At the front of a router, a steel tube brings in the vacuum hose from the pump. This fitting ends the tube and houses a bought non-return valve. Datum: the tube's end, with forward positive.

- The tube is 90 outside and 80 inside; the fitting is welded to it.
- The valve is a plain cylinder, 65.7 across and 60 long. It lies from +20 back to -40 and is glued in.
- With no pump connected, 0.8 bar pushes the valve inward.
- The valve's rim must be shielded from knocks by trolleys and feet.
- People handle the hose here, so no sharp edges.
- 240 a year.

The valve is smaller than the tube's bore, so the fitting has to step down in front of the tube. I turn it from S235 hollow bar, 110 mm outside.

The rear seat is 90.4 mm in bore and slides 100 mm over the tube, more than the tube's own diameter, so it lies straight for welding. The tube's end meets the shoulder, which sets the depth without a gauge.

In front, a lip 30 mm long is bored to 66 mm, a glue gap of 0.15 mm all round. The valve lies 10 mm behind the mouth, out of the way of knocks, and is glued over the other 20 mm. Air pressure pushes it with 0.08 x π/4 x 65.7² = 271 N; over 4,100 mm² of glue that is under 0.1 MPa.

The mouth is chamfered inside and out for the valve and for hands.

The model, in build123d:

```python
"""Vacuum socket. Origin: the middle of its mouth, z forward; the tube's end, the brief's datum, lies at z = -30."""

from build123d import *

def turned(profile, mode=Mode.ADD):
    """A profile of (diameter, z) revolved about z."""
    with BuildSketch(Plane.XZ) as half:
        Polygon(*[(d / 2, z) for d, z in profile], align=None)
    revolve(half.sketch, Axis.Z, mode=mode)


TUBE_D = 90
SOCKET_D, SOCKET_L, SOCKET_BORE, SOCKET_LIP = 110, 130, 66, 30

seat = TUBE_D + 0.4
with BuildPart() as socket:
    turned([(seat, -SOCKET_L), (SOCKET_D - 4, -SOCKET_L), (SOCKET_D, 2 - SOCKET_L), (SOCKET_D, -3), (SOCKET_D - 6, 0), (SOCKET_BORE + 2, 0), (SOCKET_BORE, -1), (SOCKET_BORE, -SOCKET_LIP), (seat, -SOCKET_LIP)])

result = socket.part
```
